A light cargo door is a sandwich of two 0.5 mm aluminium sheets, 6 mm apart, with light foam between them. Its slide-bolt latch is screwed to the inner sheet, and the foam there would crush. Something must carry the clamping force between the sheets. The datum is the latch's centre.

- The latch's case covers 54 x 60 mm, the longer side along the bolt's travel.
- Two M4 screws, 21 mm each side of the datum across the travel, enter from outside and thread into the case.
- The bolt's push button is 10.6 mm across, passes through the door and moves 18 mm, centred on the datum.
- The door's seal pulls on the bolt with 24 N.
- Damp, salty air.
- One door an aircraft, 60 a year.

What is needed here is a hard spacer. Phenolic laminate resists crushing, bonds well to both sheets and does not corrode next to aluminium. It is routed from 6 mm sheet, the same thickness as the foam, so the door stays flat.

I give it the case's own outline, 54 x 60 mm. The whole case then bears on solid material, and the foam round it needs only a plain rectangular cut-out.

Two 4.5 mm holes pass the M4 screws. The slot for the button is 11.4 mm wide and 29.4 mm long: the 18 mm of travel plus one width. It clears the button by 0.4 mm each side. Between slot and holes 13 mm of laminate remains, ample for 24 N.

The part in build123d (millimetres):

```python
"""Latch block. The latch's screws clamp through it.
Drawn where it sits in the aircraft: x points out through the door, y aft, z up along the bolt's travel.
The latch's centre is at y = 10, z = 526, and the block's inner face at x = 197.25."""

from build123d import *

BOND = 0.15
CLEAR = {3: 3.4, 4: 4.5, 5: 5.5, 6: 6.6, 8: 9}  # clearance holes
SIDES = (1, -1)  # aft and forward of the latch's centre
HULL_WALL, HULL_X = 1.5, 202
SURROUND = 8
DOOR_SKIN = 0.5
DOOR_CORE = 6
GASKET_SHUT = 4.4
SURROUND_X = HULL_X - HULL_WALL - BOND - SURROUND
DOOR_X = SURROUND_X + GASKET_SHUT
CORE_X = DOOR_X + DOOR_SKIN
BOLT_Y, BOLT_Z, BOLT_TRAVEL, BOLT_SCREW, LATCH_CASE = 10, 526, 18, 21, (54, 60)


def holes(points, d):
    with Locations(*points):
        Circle(d / 2, mode=Mode.SUBTRACT)


LATCH_HOLES = [(BOLT_Y + side * BOLT_SCREW, BOLT_Z) for side in SIDES]


def latch_openings():
    holes(LATCH_HOLES, CLEAR[4])
    with Locations((BOLT_Y, BOLT_Z)):
        SlotCenterToCenter(BOLT_TRAVEL, 11.4, rotation=90, mode=Mode.SUBTRACT)


with BuildPart() as part:
    with BuildSketch(Plane.YZ.offset(CORE_X)):
        with Locations((BOLT_Y, BOLT_Z)):
            Rectangle(*LATCH_CASE)
        latch_openings()
    extrude(amount=DOOR_CORE)

result = part.part
```
